Red LED digits on a bench machine must stay readable in a bright workshop, with their unlit segments hidden. They shine through the left 67 mm of a panel window 81 mm wide and 20 mm high; a pane of another colour covers the rest and butts against this one. The pane is glued on a ledge, 3 mm wide, round the window and lies flush under a thin film; the panel is 2.6 mm thick there and must keep at least 1 mm as the ledge. Each machine has one, and 2,000 are built a year.

A pane in the digits' own colour passes their light and absorbs most of the room's, so lit segments stand out and unlit ones disappear. I use red acrylic, which is clear, coloured throughout and sold as sheet.

The pane is 70 mm wide: 67 mm of window and a lap of 3 mm on the ledge at the left. Its right edge is straight and ends at the joint with the other pane. The height of 26 mm gives the same 3 mm lap above and below, which is what the glue holds.

Sheet 1.5 mm thick leaves 1.1 mm of panel under it and is stiff enough to carry the film. A plain rectangle needs no mould. The laser cuts it and leaves a smooth edge for the joint.

CAD program (build123d, mm):

```python
"""Count filter. Red, over the group digit and the five digits of the count; its right edge is at x = 0."""

from build123d import *

DISPLAY_W = 81
DISPLAY_H = 20
TENTHS_W = 14
FILTER_T, FILTER_LAP = 1.5, 3
COUNT_FILTER_W = DISPLAY_W - TENTHS_W + FILTER_LAP
FILTER_H = DISPLAY_H + 2 * FILTER_LAP

with BuildPart() as pane:
    Box(COUNT_FILTER_W, FILTER_H, FILTER_T, align=(Align.MAX, Align.CENTER, Align.MIN))

result = pane.part
```
